One side of a robot's upper-arm hub is open and needs a lid that also carries a joint bearing. From the hub's outer face inward, the casting has a counterbore of 98.4 mm, 2 mm deep, and then a 94 mm H7 bore down to 8 mm. A bearing of 30 x 42 x 7 mm must lie between 4.8 and 11.8 mm from the face, with a 30 x 42 x 4 mm shaft seal outside it. Both run on a fixed 30 mm stub that enters through the middle. Driven against its stop, the arm loads the bearing radially with about 3 kN, and for an instant with up to 20 kN in a crash. Nothing may stand out of the face, and coolant must stay outside. Yearly need: 3,000.

Everything here is round and concentric, so I turn the lid from 6061-T6 bar. The bearing and seal share one 41.98 mm bore, 11.8 mm deep, which ends in a shoulder 2 mm high for the bearing's outer ring.

The plate itself is only 7 mm thick. The bearing reaches deeper than that, so a boss 50 mm across continues inward with a 4 mm wall round it. In a crash the seat sees 20,000 / (42 x 7) = 68 MPa, well below what this alloy bears.

The lid is pressed into the casting with 0.1 mm of interference on 94 mm, which holds it without screws and closes the leak path. A 98 mm flange, 2 mm thick, stops it at the right depth and lies flush in the counterbore. Lead-in chamfers guide the lid, the bearing and the seal.

The part in CadQuery (millimetres):

```python
"""Hub lid."""

import cadquery as cq

LEAD_IN = 0.5
EDGE_BREAK = 0.3  # on cut edges that a hand meets
BEARING_GRIP = 0.02  # an N7 seat in aluminium
BEARING_6806_OD = 42
ARM_STUB_LENGTH = 21.3
SHOULDER_PAD = -53
LID_D, LID_FLANGE, LID_STEP, LID_THICK, LID_PRESS = 94, 98, 2, 7, 0.1
HUB_HALF = 43.5

LID_BORE = SHOULDER_PAD + ARM_STUB_LENGTH + HUB_HALF


def lid_profile():
    """Closes the upper arm's hub on the cable side and holds its seal and support bearing."""
    seat, fit = (BEARING_6806_OD - BEARING_GRIP) / 2, (LID_D + LID_PRESS) / 2
    return [(seat, 0), (LID_FLANGE / 2, 0), (LID_FLANGE / 2, LID_STEP), (fit, LID_STEP), (fit, LID_THICK),
            (seat + 4, LID_THICK), (seat + 4, LID_BORE + 1.5), (seat - 2, LID_BORE + 1.5), (seat - 2, LID_BORE), (seat, LID_BORE)]


inner = cq.selectors.RadiusNthSelector(0)
outer = cq.selectors.RadiusNthSelector(-1)

result = (
    cq.Workplane("XZ")
    .polyline(lid_profile())
    .close()
    .revolve(360, (0, 0, 0), (0, 1, 0))
    # bearing seat and flange rim
    .faces("<Z").edges(inner).chamfer(LEAD_IN)
    .faces("<Z").edges(outer).chamfer(EDGE_BREAK)
    # press fit in the hub
    .faces("|Z").faces(">Z[-3]").edges(outer).chamfer(LEAD_IN)
    # collar
    .faces(">Z").edges(outer).chamfer(LEAD_IN)
    .faces(">Z").edges(inner).chamfer(EDGE_BREAK)
)
```
